A stack of fibre splice trays needs a cover that opens by hand and stays attached. From the tray's centre, its walls reach x = ±82 at the round ends and y = ±50 at the long sides, with corner lugs at x ±76.5, y ±45. At the back, two snap forks with 2.7 mm bores and 1.9 mm mouths stand at x 48 to 52 on both sides, their axis at y = 53 and 1.4 mm above the rim. At the front left, a sprung barb at x -67.5 to -63.5 reaches in to y = -46.8, just above that same height. Pigtails pass over the cover, so its top face may lie 1.9 mm above the rim at most. Rooms reach 60 °C. We need 3,000 a year.

With 1.9 mm of height there is room for one flat plate, so I mould it in ABS, 1.4 mm thick, to the tray's outline. Its top face is then level with the forks' axis.

Two arms at the back carry 2.5 mm pins on that axis. They pass the 1.9 mm mouths by springing the prongs and then turn with 0.2 mm of play. Each pin grows from a thicker barrel along its arm, because the plate alone is thinner than the pin.

At the front left a lip runs out to y = -47.55, so the barb holds it by 0.75 mm. Next to it an 8 mm wide tab reaches y = -52, beyond the tray's wall, where a fingertip can lift it. The lift pushes the barb aside, and no tool is needed. Lid, pins, lip and tab are one piece.

CAD program (CadQuery, mm):

```python
"""Lid. The origin is the middle of the underside."""

import cadquery as cq

TRAY_X = 82
TRAY_Y = 50
TRAY_WALL = 1.4
TRAY_EDGE = [(45, TRAY_Y), (56, 45), (76.5, 45), (76.5, 33), (72, 29)]  # from the long side to the round end
LUG_X, LUG_Y = TRAY_EDGE[2]
TUBE_Y = 38.5
HINGE_X = 50
HINGE_Y = 53
PIN_D = 2.5
FORK_W = 4
CHEEK_W, CHEEK_PLAY = 10, 0.2  # the arms that carry the pins
CATCH_X = 63.5
CATCH_T = 1.9
TRAY_HOOK, LID_HOOK, CATCH_PLAY = 1, 0.75, 0.3  # the lid lets go before the upper cassette does
BARB_Y = CATCH_T + CATCH_PLAY + TRAY_HOOK - TRAY_Y
GRIP_W, GRIP_Y = 8, 52  # finger tab beside the barb
SIDES = (-1, 1)


def tray_outline():
    """Plan of the cassettes and their lid: round ends, and a lug at each corner where tubes come in."""
    x, y = TRAY_EDGE[-1]
    back = TRAY_EDGE[::-1] + [(-a, b) for a, b in TRAY_EDGE]
    front = [(-a, -b) for a, b in back]
    return (
        cq.Workplane("XY")
        .polyline(back)
        .threePointArc((-TRAY_X, 0), (-x, -y))
        .polyline(front[1:], includeCurrent=True)
        .threePointArc((TRAY_X, 0), (x, y))
        .close()
    )


hook = LID_HOOK

cheek_x, lip_y = HINGE_X - FORK_W / 2 - CHEEK_PLAY - CHEEK_W / 2, BARB_Y - hook

plate = tray_outline().extrude(TRAY_WALL).edges("|Z").fillet(2.5)

lip = (
    cq.Workplane("XY", origin=(-LUG_X, lip_y, 0))
    .box(LUG_X - CATCH_X, 6, TRAY_WALL, centered=False)
)
grip = (
    cq.Workplane("XY", origin=(-LUG_X, -GRIP_Y, 0))
    .box(GRIP_W, GRIP_Y - TUBE_Y, TRAY_WALL, centered=False)
    .edges("|Z")
    .fillet(2)
)
plate = plate.union(lip).union(grip)

for s in SIDES:
    cheek = (
        cq.Workplane("XY", origin=(s * cheek_x, HINGE_Y - 3, 0))
        .box(CHEEK_W, 6, TRAY_WALL, centered=(True, True, False))
    )
    hinge = cq.Workplane("YZ", origin=(s * cheek_x, HINGE_Y, TRAY_WALL))
    barrel = hinge.circle(TRAY_WALL).extrude(CHEEK_W / 2, both=True)
    pin = hinge.circle(PIN_D / 2).extrude(s * (CHEEK_W / 2 + CHEEK_PLAY + FORK_W))
    plate = plate.union(cheek).union(barrel).union(pin)

result = plate
```
